- Insulates the rear bore of a motor housing from the coils' soldered ends, at 200 V.
- Datum: the stator's rear face, which is also where the 54 mm bore begins. The rear shield's spigot starts at 11.2.
- Twenty-four bare pins stand on radius 24.4. The wire wrapped round them reaches radius 25.3.
- A circuit board 52 across lies from 5.8 to 7.4.
- Three phase wires enter through an opening at the top of the bore, 14 wide and 3.4 long, centred at 9.3. A rubber bush lines it.
- One pair of pins stands opposite the opening, 7.3° to either side of the bottom.
- It is put in from the rear after the stator. Yearly need: 100,000.

Wire at radius 25.3 is only 1.7 mm from the metal bore, and the board leaves 1.0 mm. A solid sleeve would take most of that space, so this is a 0.19 mm polyester film with adhesive, die-cut flat and rolled in.

It is 11 mm long and lies from 0.1 to 11.1, so it covers the free bore almost from end to end without being pinched by the spigot. Rolled, it spans 359.4°. The seam of about 0.3 mm sits at the bottom, midway between two pins.

A notch at the rear edge, 27° wide and 2.6 long, lets the phase wires in. It starts at 8.5 while the opening starts at 7.6, so the film still laps the opening's front edge by 0.9 mm. The film's corners are rounded to 0.5.

The part in FreeCAD (millimetres):

```python
"""Wall liner. A strip rolled to the housing's rear bore; its seam lies between two pins, opposite the notch.

Z runs to the rear from the film's front edge, 0.1 behind the stator's rear face. The seam lies at +X, so -X is up in the motor.
"""

import FreeCAD as App
import Part
from FreeCAD import Vector

BOND = 0.04
LINER_T = 0.19
FILM_R = 0.5
REAR_BORE_D = 54
WALL_LINER_L = 11
WALL_LINER_ANGLE = 359.4
WALL_LINER_R = (REAR_BORE_D - BOND) / 2
WALL_NOTCH_ANGLE, WALL_NOTCH_L = 27, 2.6  # lets the phase wires in, and laps the window's edge


def section(points):
    """The half section of a round piece, from (radius, z) points."""
    corners = [Vector(r, 0, z) for r, z in points]
    return Part.Face(Part.makePolygon(corners + corners[:1]))


film = section([(WALL_LINER_R - LINER_T, 0), (WALL_LINER_R, 0), (WALL_LINER_R, WALL_LINER_L), (WALL_LINER_R - LINER_T, WALL_LINER_L)])
liner = film.revolve(Vector(0, 0, 0), Vector(0, 0, 1), WALL_LINER_ANGLE)

notch = Part.makeCylinder(WALL_LINER_R + 1, WALL_NOTCH_L + 1, Vector(0, 0, WALL_LINER_L - WALL_NOTCH_L), Vector(0, 0, 1), WALL_NOTCH_ANGLE)
notch.rotate(Vector(0, 0, 0), Vector(0, 0, 1), (WALL_LINER_ANGLE - WALL_NOTCH_ANGLE) / 2)
liner = liner.cut(notch)

# the corners of the strip and of the notch run through the film's thickness
corners = [e for e in liner.Edges if e.Length < 2 * LINER_T]
liner = liner.makeFillet(FILM_R, corners)

result = liner
Part.show(result)
```
